- Passes the push of a glass grid to a sliding stem, and keeps the grid's twist off the nut above. Heights are from the stem's shoulder, Ø13.3 mm.
- Stem: hexagon 11 mm across flats up to +5.5, then M10 x 1 up to +13.5.
- Cap nut, Ø21.7 mm, seats on this part at +7.6.
- Grid: 4.76 mm thick, hole Ø16.3 mm, hub Ø34.4 mm; it must turn freely.
- Below: a fixed neck, Ø22 mm, whose end at -3 stops the stroke. Round it stands a Ø26 mm boss up to -3.9, on a disc at -10.9. Meltwater must be shed outside the boss.
- 200 N down; dishwasher; fitted by bar staff without tools.
- 2,000 a year.

The nut must not feel a twisted glass, so the bush is keyed to the stem by a hexagon, 11.2 mm across flats, which also passes over the M10 thread. It is turned from stainless 303 and the hexagon is broached right through.

The grid lies on a Ø33 mm flange, 2.5 mm thick, and turns on a Ø16 mm arbor. The arbor is 5.1 mm high, leaving the grid 0.34 mm of play under the nut.

A 5 mm skirt, Ø28 mm inside, overlaps the boss by 1.1 mm at rest. Pressed, it stays 2.9 mm above the disc. The flat inside the skirt lands on the neck as the stop.

The skirt also blocks one wrong fitting. If the bush is upside down with the grid laid on it, the skirt lifts the grid's top to 17.4 mm above the shoulder, beyond the thread's end at 13.5, so the nut can't catch. It doesn't block the other order: with the grid put on first and the bush upside down over it, the Ø21.7 mm nut goes into the skirt and seats at +7.6 as usual. The grid then lies on the fixed neck, so a glass pressed on it doesn't move the stem, and nothing works until the bush is turned over and the grid laid on it.

CAD program (CadQuery, mm):

```python
"""Bush. Keyed on the stem's hexagon, it keeps a glass's twist off the cap nut; the skirt sheds meltwater. Upside down with the grid on top, it keeps the nut off its thread."""

import math

import cadquery as cq

BUSH_D = 33
BUSH_T = 2.5
BUSH_AF = 11.2
SKIRT_D = 28
SKIRT_H = 5
ARBOR_D, ARBOR_H = 16, 5.1  # the grid turns on it
BREAK = 0.3

bush = (
    cq.Workplane("XY", origin=(0, 0, -SKIRT_H))
    .circle(BUSH_D / 2)
    .extrude(SKIRT_H + BUSH_T)
    .edges("%CIRCLE")
    .chamfer(BREAK)
    .faces(">Z")
    .workplane()
    .circle(ARBOR_D / 2)
    .extrude(ARBOR_H)
    .faces(">Z")
    .edges()
    .chamfer(BREAK)
)
skirt = cq.Workplane("XY").circle(SKIRT_D / 2).extrude(-SKIRT_H)
hexagon = cq.Workplane("XY").polygon(6, BUSH_AF / math.cos(math.pi / 6)).extrude(BUSH_T + ARBOR_H)

result = bush.cut(skirt).cut(hexagon)
```
